Under test a sofa is pushed rearward, and something on the deck has to catch its rear feet. Two of these bars do it, one left and one right; 120 a year.

The bar lies on the flat deck, across the machine. Behind it stands a bracket with two 9 mm holes, 220 mm apart and 20 mm above the deck. Rear feet stand at different widths, so the technician must be able to shift the bar sideways by 180 mm either way from the middle of the bracket and fix it anywhere in between.

Allow for 600 N on each bar, level and rearward, at any point along the front, including the end that sticks out furthest. Feet may be as low as 50 mm. Shoes and hands pass the ends every day.

Shifting anywhere over 360 mm calls for a continuous slot, not rows of holes. Slotted 80 × 40 mm profile in 6063-T6 has one in the middle of its 40 mm side, which is 20 mm above the deck, exactly at the bracket's holes. M8 slot nuts run in it.

The length follows from the travel: 220 mm between screws, 360 mm of shift and 20 mm for the nuts make 600 mm.

Laid flat, the bar is 80 mm deep in the direction of the push. That matters when it is fully out, because its end then stands 370 mm beyond the nearer screw and 600 N bends it with 222 N m. At 40 mm high it still fits behind a low foot.

It is sawn and left plain. The 6.8 mm cores at the ends take the pegs of bought caps, which cover the sawn edges.

The part in CadQuery (millimetres):

```python
"""Sofa stop, drawn on end: z runs along the bar from the middle of one sawn end. On the deck x points to the rear (80 mm) and y up (40 mm)."""

import cadquery as cq

CELL = 40
CORE = 6.8
SLOT = 8.2
LIP = 2.2
SLOT_DEPTH = 13.5
SLOT_HALF = [(SLOT / 2, 1), (SLOT / 2, -LIP), (10, -LIP), (10, -8.2), (4.7, -SLOT_DEPTH)]
CHAMBER_HALF = [(4.7, 13.5), (10.4, 7.8), (18, 7.8), (18, -7.8), (10.4, -7.8), (4.7, -13.5)]
STOP_LENGTH = 600


def mirrored(half):
    """A whole outline, counter-clockwise, from its right half given from the top down."""
    return half[::-1] + [(-x, y) for x, y in half]


def turned(shape, turn):
    return shape.rotate((0, 0, 0), (0, 0, 1), turn)


nx, ny = 2, 1

piece = (
    cq.Workplane("XY")
    .rect(nx * CELL, ny * CELL)
    .extrude(STOP_LENGTH)
    .edges("|Z")
    .fillet(3)
    .faces(">Z")
    .workplane(origin=(0, 0, STOP_LENGTH))
    .rarray(CELL, CELL, nx, ny)
    .hole(CORE)
    .faces(">Z")
    .workplane(origin=(0, 0, STOP_LENGTH))
    .rarray(nx * CELL - 10, ny * CELL - 10, 2, 2)
    .rect(5.6, 5.6)
    .cutThruAll()
)

slot = cq.Workplane("XY").polyline(mirrored(SLOT_HALF)).close().extrude(STOP_LENGTH)
for turn, along, across in ((0, nx, ny), (90, ny, nx), (180, nx, ny), (270, ny, nx)):
    for k in range(along):
        place = ((k - (along - 1) / 2) * CELL, across * CELL / 2, 0)
        piece = piece.cut(turned(slot.translate(place), turn))

chamber = cq.Workplane("XY").polyline(mirrored(CHAMBER_HALF)).close().extrude(STOP_LENGTH)
piece = piece.cut(turned(chamber, 90))

result = piece
```
